- Covers two limit sensors and their leads on the right side wall of a lift body.
- Datum: a line up the wall level with the ball screw, at mid-height. The wall runs from 8 mm ahead of that line to 28 behind.
- Sensors: 22 high, 10 wide, 4.5 mm thick, screwed to the wall on the line, at heights −116 and 124 mm.
- Their leads, 1.5 mm thick, run up beside them and leave at the top, 4 to 12 mm behind the line.
- End caps close the body 392 mm apart; both stand 8 mm out from the wall.
- M3 threads in the wall, 18 mm behind the line, at heights ±50 and ±150.
- No load; it only has to survive knocks and come off for a sensor change.
- 100 a year.

One section serves the full height, so the strip is an extrusion in 6063-T6, sawn and counterbored.

- It is 8 mm thick, flush with both end caps, and 33 mm wide. The outer corners are broken by 1.5 mm.
- A duct 6 mm deep faces the wall, from 6 mm ahead of the line to 12 behind. The sensors fit with 1.5 mm over them, and beside them 7 mm is left as a lane for the leads. The duct is open at the top, where the leads leave.
- The wall over the duct is 2 mm, enough against knocks.
- The 13 mm behind the duct is solid and carries the four M3 screws, with their heads sunk 3.3 mm.
- The length is 391 mm. A saw holds about ±0.3 mm, so a strip cut to the full 392 would often not go between the caps.

The model, in OpenSCAD:

```openscad
// Sensor strip.

$fn = 96;
eps = 0.01;

function row(count, pitch, middle = 0) =
    [for (k = [0 : count - 1]) middle + (k - (count - 1) / 2) * pitch];

// M3 screw
M3_CLEAR = 3.4;
M3_BORE = 6.5;
M3_SINK = 3.3;

LIFT_L = 392;
LIFT_EDGE = -8;
STRIP_T = 8;
STRIP_BACK = 25;
DUCT_Y = [-6, 12];
DUCT_DEEP = 6;
STRIP_L = LIFT_L - 1;  // goes between the end caps with play
STRIP_CHAMFER = 1.5;
STRIP_SCREWS = [for (z = row(4, 100)) [18, z]];  // y, z


// Screw hole along x, with its head sunk into the face at x = through.
module counterbore(through) {
    translate([-eps, 0, 0])
        rotate([0, 90, 0])
            cylinder(d = M3_CLEAR, h = through + 2 * eps);
    translate([through - M3_SINK, 0, 0])
        rotate([0, 90, 0])
            cylinder(d = M3_BORE, h = M3_SINK + eps);
}

module strip_section() {
    difference() {
        polygon([
            [0, LIFT_EDGE],
            [STRIP_T - STRIP_CHAMFER, LIFT_EDGE],
            [STRIP_T, LIFT_EDGE + STRIP_CHAMFER],
            [STRIP_T, STRIP_BACK - STRIP_CHAMFER],
            [STRIP_T - STRIP_CHAMFER, STRIP_BACK],
            [0, STRIP_BACK]
        ]);
        // duct for the sensors and their leads
        translate([-eps, DUCT_Y[0]])
            square([DUCT_DEEP + eps, DUCT_Y[1] - DUCT_Y[0]]);
    }
}

module strip() {
    difference() {
        linear_extrude(height = STRIP_L, center = true)
            strip_section();
        for (p = STRIP_SCREWS)
            translate([0, p[0], p[1]])
                counterbore(STRIP_T);
    }
}

strip();
```
